The lower bearing for a small spool that makes a few test runs on the ground and six turns in vacuum, after years at rest. Heights count from the underside of the housing's floor.

- The aluminium floor is 2 mm thick, with an 8 mm hole. It is anodised, in the hole too.
- A 5.9 mm steel shaft runs through. Its 8 mm collar rests on the bearing at height 2.2.
- Launch pushes the spool down with up to 25 N.
- Below the floor lies a plate 1.6 mm thick with a 12.2 mm hole, and below that a slot 8.2 mm wide.
- A nut on the shaft, 8 mm across flats, has its upper face at -2.7 until the spool turns, and then runs down the shaft's thread. Until then the spool may lift by no more than 0.3 mm before the nut stops it, so as not to come off its lock.
- No grease. Static charge must pass from shaft to housing.

One is needed each year.

Without grease, a plastic that runs dry on steel is the simple answer. I turn the bush from acetal, in a static-dissipative grade so that the shaft can lose its charge. As drawn it can't yet: the anodising in the floor's hole insulates. The 8 mm hole must be masked when the housing is anodised, so that the bush sits on bare aluminium.

The body is 8.08 mm across for a press fit in the floor. Pressing closes the bore by about 0.1 mm, so it is reamed to 6.1 mm and ends with 0.1 mm of play on the shaft. The body is 2.2 mm long and so stands 0.2 mm above the floor, which keeps the spool off the aluminium. Launch presses about 1.7 MPa on its end face.

A flange of 12 x 1.5 mm fits in the plate's hole and stops the bush from being pulled up. Below it a nose 7.8 mm across reaches 1 mm further, into the slot. It ends 0.2 mm above the nut, and that is all the spool can lift until it turns.

CAD program (build123d, mm):

```python
"""Bush. Of a static-dissipative grade, so that shaft and spool bleed their charge to the housing."""

from build123d import *

LEAD_IN = 0.3
SHAFT_D = 6
BUSH_D, BUSH_L, BUSH_FLANGE_D, BUSH_FLANGE_T, BUSH_PRESS = 8, 2.2, 12, 1.5, 0.08
BUSH_BORE = SHAFT_D + 0.1                           # it closes by 0.1 when the bush is pressed in
BUSH_NOSE_D, BUSH_NOSE_L = 7.8, 1                   # with the stop nut under it, the spool can't lift off its lock
LOW = (Align.CENTER, Align.CENTER, Align.MIN)
HIGH = (Align.CENTER, Align.CENTER, Align.MAX)

with BuildPart() as bush:
    Cylinder((BUSH_D + BUSH_PRESS) / 2, BUSH_L, align=LOW)
    chamfer(bush.edges().filter_by(GeomType.CIRCLE).sort_by(Axis.Z)[-1], LEAD_IN)
    Cylinder(BUSH_FLANGE_D / 2, BUSH_FLANGE_T, align=HIGH)
    Cylinder(BUSH_NOSE_D / 2, BUSH_FLANGE_T + BUSH_NOSE_L, align=HIGH)
    Hole(BUSH_BORE / 2)

result = bush.part
```
